Under the steel floor of a slewing turret, a pinion of 90 mm outside diameter runs round a fixed gear, and a wall is needed that keeps hands, scale and dropped bolts away from it on the three open sides. From the slew axis the pinion's centre lies 262.5 mm out and the fixed gear's tips 227.5 mm; the pinion's clamping screw reaches 80 mm below the turret floor, and a separate flat plate will close the space from below. The wall turns with the turret, carries no load but knocks, and is needed twelve times a year.

Three sides with one open toward the fixed gear make a U, so I fold it from one strip of 3 mm S235 with two bends. Three separate plates would add two corner welds. The sheet is thick enough to weld to the heavy turret floor and to take a knock.

The inside is 101 mm wide, which leaves 5.5 mm beside the pinion's tips, and the back wall stands 11 mm behind them. Beside the fixed gear the two ends stop 228 mm from the axis, measured along the line to the pinion. Because they sit 50 mm to each side of that line, they still clear the fixed gear's tips by 6 mm. The wall is 88 mm high, so the closing plate passes 8 mm below the screw's head. The bends have an inner radius of 3 mm, equal to the sheet.

Ends that stopped there over their whole height would leave a hole for a finger at each end. The fixed gear's underside lies 66 mm below the turret floor, and under it there is only the column's flange, of 210 mm radius, so the lowest 22 mm of each end would stand 23.5 mm away from metal. The lowest 15 mm of each end therefore run on 18 mm further, as a toe that reaches to 210 mm from the axis: the toes pass 7 mm under the gear and leave 6 mm to the flange. That lets in no more than a fingertip, and the teeth meet 24 mm further in. Higher toes would be in the way when the slewing ring is fitted, for it slides home over them 6 mm below its seat.

I ask the designer of the closing plate to hollow its front edge to a radius of 216 mm about the slew axis. A straight edge that clears the flange by 6 mm in the middle would leave nearly 12 mm beside the toes.

The slew motor's two rear M12 threads come out of the turret floor right over the wall's rear corners, 317.5 mm from the axis and 55 mm to each side of the line. So they are drilled and tapped before the wall is welded on, and the weld stops 10 mm short of them. That leaves the two corners unwelded, which a wall that takes only knocks can bear.

CAD program (CadQuery, mm):

```python
"""Pinion guard. x and y run from the slew axis, with the pinion on +y; z = 0 is the lower edge, 88 mm below the turret floor."""

import cadquery as cq

GUARD_X, GUARD_Y, GUARD_H = 52, (228, 320), 88  # round the pinion
TOE_Y, TOE_H = 210, 15  # the lowest part of each end runs on under the fixed gear
LID_T = 3


def block(side, radius):
    """The guard filled in to one side of its sheet's middle line, with its two bends rounded."""
    return (
        cq.Workplane("XY", origin=(0, GUARD_Y[0], 0))
        .box(2 * (GUARD_X + side), GUARD_Y[1] + side - GUARD_Y[0], GUARD_H, centered=(True, False, False))
        .edges("|Z and >Y")
        .fillet(radius)
    )


wall = block(LID_T / 2, 2 * LID_T).cut(block(-LID_T / 2, LID_T))  # the weld along its top stops 10 mm short of the motor's threads

toes = (
    cq.Workplane("XY")
    .pushPoints([(x, (TOE_Y + GUARD_Y[0]) / 2) for x in (-GUARD_X, GUARD_X)])
    .rect(LID_T, GUARD_Y[0] - TOE_Y)
    .extrude(TOE_H)
)

result = wall.union(toes)
```
